- Catch of a breaker pole: it holds a pawl, and releases it on overload, short circuit or a neighbour's trip.
- Datum: pivot axis, breaker on; x right, z up, depth from the carrier's front face.
- Pivot: carrier hub, 3.8 mm diameter, 3.75 mm long.
- Pawl: 1.6 mm thick, pressing radially with 9 N, 6 mm out at 78°.
- Striker: 1.5 mm rod, tip at (4.8, −6.5), moving left. Bimetal: face at x = −9.9, below z = −6.5, bending left. Both are centred 2.4 mm behind the carrier's face.
- Coupling rod, 2.0 mm, at (−7.3, −2.3), pushed in from the front; it must not rattle.
- Return spring, 2.6 mm inside, lifts the right side. With the breaker off it pushes at (8, −3.3), against a 2.2 mm carrier peg at (7.6, 0.3); with it on, until the lever meets the bimetal.
- On opening, the carrier turns 23° clockwise and the lever 18°, then up to 9° more. A 6.4 mm post stands at (−17.5, −1.5).
- One striker trips three poles: about 35 Nmm.
- 60,000 a year.

Three triggers and a spring must turn one small lever, while the pawl's 9 N must not. The catch is therefore an arc of 6 mm radius about the pivot: the pawl's push passes through the axis, and only friction and the return spring resist tripping. The rim is drawn 7.5° past the pawl's place with the breaker off. Closing carries the pawl round by 23°, but the lever only by 18° and the 1.6° that it then moves on to the bimetal. That leaves 7.5 + 19.6 − 23 = 4.1°, or 0.4 mm, to hold the pawl.

PBT takes up little water, so the pivot keeps its play and the rod its grip. Moulding makes the rim, hub and all the pegs together.

A paddle and a peg reach 3.7 mm back into the paths of striker and bimetal. The striker needs 35 / 6.5 = 5.4 N. At 2.5 mm from the plate that bends the 3 × 1.5 mm paddle at about 12 MPa.

The bimetal's peg is flat, 1.4 mm thick, to pass the post when the lever swings beyond off.

The rod's eye is 1.98 mm. A 1 mm slit lets it spring open, and a 0.5 mm chamfer leads the rod in.

CAD program (FreeCAD, mm):

```python
"""Trip lever. Its greased rim is the pawl's catch; striker, bimetal or coupler turn it from under the tip.
Drawn with the breaker off, so 18 degrees clockwise of the brief's datum; y runs to the back, from 2.4 behind the carrier's front face"""

import FreeCAD as App
import Part
from FreeCAD import Vector
from math import acos, atan2, cos, degrees, hypot, radians, sin, tan

DRAFT = 0.5
TOGGLE = 10
TOGGLE_OFF = 80
PAWL_ARM = 4.5
PAWL_LEAN = 150
PAWL_LONG = 9.1
CATCH_R = 6
CATCH_LAP = 7.5
DRIVE_PEG = (7.6, 0.3)
CLOSED = 18
COUPLER = (-7.3, -2.3)
TRIP_SEAT = (8, -3.3)
TRIP_Y = -3.3
BIMETAL_PEG = (-10.9, -9.3)
PEG_THICK = 1.4
Y = Vector(0, 1, 0)


def polar(radius, angle, about=(0, 0)):
    return about[0] + radius * cos(radians(angle)), about[1] + radius * sin(radians(angle))


def heading(start, end):
    return degrees(atan2(end[1] - start[1], end[0] - start[0]))


PAWL_PEG = polar(PAWL_ARM, PAWL_LEAN, polar(TOGGLE, TOGGLE_OFF))
CATCH_AT = heading((0, 0), PAWL_PEG) - degrees(acos((hypot(*PAWL_PEG) ** 2 + CATCH_R ** 2 - PAWL_LONG ** 2) / (2 * hypot(*PAWL_PEG) * CATCH_R)))


def poly(*corners):
    """A closed outline in the XZ plane."""
    points = [Vector(x, 0, z) for x, z in corners]
    return Part.Face(Part.makePolygon(points + points[:1]))


def slot(a, b, d):
    a, b = Vector(a[0], 0, a[1]), Vector(b[0], 0, b[1])
    along = (b - a).normalize() * (d / 2)
    side = Vector(-along.z, 0, along.x)
    return Part.Face(Part.Wire([
        Part.LineSegment(a + side, b + side).toShape(),
        Part.Arc(b + side, b + along, b - side).toShape(),
        Part.LineSegment(b - side, a - side).toShape(),
        Part.Arc(a - side, a - along, a + side).toShape(),
    ]))


def prism(sketch, start, end):
    """A sketch extruded between two places on the Y axis."""
    return sketch.translated(Y * start).extrude(Y * (end - start))


def inset(start, end):
    """How far a drafted wall leans in between two places on the Y axis."""
    return abs(end - start) * tan(radians(DRAFT))


def boss(at, d, start, end):
    """A drafted round boss toward -Y; it narrows toward the end."""
    return Part.makeCone(d / 2, d / 2 - inset(start, end), start - end, Vector(at[0], start, at[1]), -Y)


def block(x0, x1, z0, z1, start, end):
    """A drafted block toward +Y; it narrows toward the end."""
    lean = inset(start, end)
    return Part.makeWedge(x0, start, z0, z0 + lean, x0 + lean, x1, end, z1, z1 - lean, x1 - lean)


def flat_peg(at, long, d, start, end):
    """A drafted peg toward +Y with round ends, the upper one about the given place; it narrows toward the end."""
    x, z = at
    r0, r1 = d / 2, d / 2 - inset(start, end)
    half = Part.Face(Part.makePolygon([
        Vector(x, start, z), Vector(x + r0, start, z), Vector(x + r1, end, z), Vector(x, end, z), Vector(x, start, z)]))
    upper = half.revolve(Vector(x, 0, z), -Y, 180)
    lower = half.translated(Vector(0, 0, -long)).revolve(Vector(x, 0, z - long), Y, 180)
    middle = Part.makeWedge(x - r0, start, z - long, z - long, x - r1, x + r0, end, z, z, x + r1)
    return middle.multiFuse([upper, lower]).removeSplitter()


front, back, (x, z), top = TRIP_Y - 0.8, TRIP_Y + 0.8, TRIP_SEAT, DRIVE_PEG[1] - 1.1

catch = Part.makeCylinder(CATCH_R, back - front, Vector(0, front, 0), Y)
catch = catch.common(prism(poly((0, 0), polar(10, -20), polar(10, CATCH_AT + CATCH_LAP)), front, back))
trip = prism(poly((0, top), (x + 1.5, top), (x + 1.5, z), (x + 0.7, z), (x + 0.5, z - 1.5), (x - 0.5, z - 1.5), (x - 0.7, z), (0, z)), front, back)

# the tail is sized as it stands with the breaker on
tail = prism(poly((0, 0), (4.5, 0), (4.5, -8), (1, -8), (BIMETAL_PEG[0], -10.3), (-8, -4), (-7.3, -0.8)), front, back)
tail = tail.multiFuse([
    prism(slot(BIMETAL_PEG, (-6, -4), PEG_THICK), front, back),
    prism(slot(BIMETAL_PEG, polar(1, -90, BIMETAL_PEG), PEG_THICK), front, back),
    boss(COUPLER, 4.2, back, -7),
    # paddle for the striker, peg for the bimetal
    block(3, 4.5, -8, -5, back, 1.2),
    flat_peg(BIMETAL_PEG, 1, PEG_THICK, back, 1.2),  # flat, to clear the post when the lever swings beyond off
]).removeSplitter()
tail = tail.cut(Part.makeCylinder(1.98 / 2, back + 7, Vector(COUPLER[0], -7, COUPLER[1]), Y))
rim = min([e for e in tail.Edges if e.CenterOfMass.y < -6.99], key=lambda e: e.Length)
tail = tail.makeChamfer(0.5, [rim])  # leads the coupler in
tail = tail.cut(block(COUPLER[0] - 3, COUPLER[0], COUPLER[1] - 0.5, COUPLER[1] + 0.5, -7, back))  # split, so that it springs onto the coupler
tail = tail.rotated(Vector(0, 0, 0), Y, CLOSED)

lever = catch.multiFuse([trip, tail, boss((0, 0), 6, back, -5.9)]).removeSplitter()
lever = lever.cut(Part.makeCylinder(4 / 2, back + 7, Vector(0, -7, 0), Y))

result = lever.removeSplitter()
Part.show(result)
```
